Housing for a 5 W spot lamp on a sewer crawler, which works in up to 5 m of water. Its heat has to leave through the housing. Distances run rearward from the front of the finished lamp.
- A screwed bezel with M34 × 1 thread, 44 mm across and 13 long, holds the window, a glass 30 × 3 whose back is at 5 mm. The glass mustn't touch metal behind it.
- The LED module behind the glass is 22 mm across and 13 long.
- A 4 mm cable leaves at the rear through an M12 × 1.5 gland with 6 mm of thread.
- The lamp stands on a 14 mm stalk with one M5 screw at 28 mm. The stalk's end lies 18 mm from the lamp's axis.
- 120 a year.

This is a round part with a fine thread, so it is turned from 6061 bar, which also carries the module's heat outside.

The front face stands 0.25 mm behind the glass. A groove 1.75 mm deep in it holds a 2.5 mm O-ring, which is squeezed to 2 mm, or 20 %, and carries the glass clear of the metal. The bezel stops on a shoulder, so the squeeze doesn't depend on how hard it is tightened.

The module sits in a 22.2 mm pocket, as deep as the module is long. It is bonded in round its side with heat-conducting adhesive, and held against the pocket's floor until that has set. Loose, it could slide 0.25 mm forward and touch the glass, and its heat would have to cross 0.1 mm of air: through the 900 mm² of its side, 5 W would cost about 20 K there, against 0.6 K in an adhesive of 1 W/(m K). The price is that a dead module is replaced together with its housing. Behind the module the body is solid but for a 5 mm wire way, which leaves room for the blind M5 thread. A flat 1 mm deep in the 38 mm barrel seats the stalk. Further back the body narrows to 24 mm, enough round the gland's thread.

The model, in CadQuery:

```python
"""Lamp body."""

import cadquery as cq

PITCH = {1.6: 0.35, 2: 0.4, 3: 0.5, 4: 0.7, 5: 0.8, 6: 1}  # ISO 261 coarse threads
GLAND_THREAD, GLAND_TAPPED, GLAND_CORE = (12, 1.5), 9, 11.5  # EN 60423 M12 x 1.5
SIDES = (-1, 1)
LAMP_FRONT = -36
LAMP_STALK_X = -8
STALK_D = 14
LAMP_D, LAMP_FLAT, LAMP_NECK_D, LAMP_TAIL_D, LAMP_WAIST, LAMP_NECK, LAMP_L = 38, 18, 28, 24, 36, 44, 66
BEZEL_L = 13
BEZEL_THREAD = (34, 1)
LAMP_GLASS = (30, 3)
LAMP_GLASS_AT = 2
LED_D, LED_L, LAMP_WAY_D, THREAD_RELIEF, RELIEF_UNDER = 22, 13, 5, 2, 0.8
LAMP_GROOVE = (23.8, 30.2, 1.75)
LAMP_GLASS_FLOAT = 0.25


def corner(u, v):
    """Selects the corner of a section at (radius, z)."""
    return cq.selectors.NearestToPointSelector((u, v, 0))


def bore(plane, at, d, depth):
    """A blind hole that opens along the plane's normal."""
    return cq.Workplane(plane, origin=at).circle(d / 2).extrude(-depth)


def tap(plane, at, m, screwed):
    """A blind thread for a screw that enters so far, with room for the tap."""
    depth = screwed + 1.6 * PITCH[m]
    return bore(plane, at, m, depth).union(bore(plane, at, m - PITCH[m], depth + 1.6 * PITCH[m]))


LAMP_FACE = LAMP_GLASS_AT + LAMP_GLASS[1] + LAMP_GLASS_FLOAT
LAMP_SCREW_AT = LAMP_STALK_X - LAMP_FRONT
LAMP_FLAT_SPAN = [LAMP_SCREW_AT + s * (STALK_D + 1) / 2 for s in SIDES]

thread, bore_r, way = BEZEL_THREAD[0] / 2, LED_D / 2 + 0.1, LAMP_WAY_D / 2  # heat-conducting adhesive fills the 0.1 round the LED module
section = (
    cq.Sketch()
    .polygon([
        (way, LAMP_FACE + LED_L),
        (bore_r, LAMP_FACE + LED_L),
        (bore_r, LAMP_FACE),
        (thread, LAMP_FACE),
        (thread, BEZEL_L - THREAD_RELIEF),
        (thread - RELIEF_UNDER, BEZEL_L - THREAD_RELIEF),
        (thread - RELIEF_UNDER, BEZEL_L),
        (LAMP_D / 2, BEZEL_L),
        (LAMP_D / 2, LAMP_WAIST),
        (LAMP_NECK_D / 2, LAMP_NECK),
        (LAMP_TAIL_D / 2, LAMP_L),
        (way, LAMP_L),
        (way, LAMP_FACE + LED_L),
    ])
    .vertices(corner(thread, LAMP_FACE)).chamfer(0.7).reset()
    .vertices(corner(LAMP_D / 2, LAMP_WAIST)).fillet(4).reset()
    .vertices(corner(LAMP_NECK_D / 2, LAMP_NECK)).fillet(4).reset()
    .vertices(corner(LAMP_TAIL_D / 2, LAMP_L)).chamfer(1).reset()
)
lamp = cq.Workplane("XZ").placeSketch(section).revolve(360, (0, 0, 0), (0, 1, 0))

groove = (
    cq.Workplane("XY", origin=(0, 0, LAMP_FACE))
    .circle(LAMP_GROOVE[1] / 2)
    .circle(LAMP_GROOVE[0] / 2)
    .extrude(LAMP_GROOVE[2])
)
# A flat on the body, facing +x
flat = cq.Workplane("XY", origin=(LAMP_FLAT, 0, LAMP_FLAT_SPAN[0])).box(
    10, 30, LAMP_FLAT_SPAN[1] - LAMP_FLAT_SPAN[0], centered=(False, True, False)
)

lamp = (
    lamp.cut(groove)
    .cut(bore("XY", (0, 0, LAMP_L), GLAND_THREAD[0], GLAND_TAPPED))
    .cut(bore("XY", (0, 0, LAMP_L), GLAND_THREAD[0] - GLAND_THREAD[1], GLAND_CORE))
    .cut(flat)
    .cut(tap("YZ", (LAMP_FLAT, 0, LAMP_SCREW_AT), 5, 6.5))
)

result = lamp
```
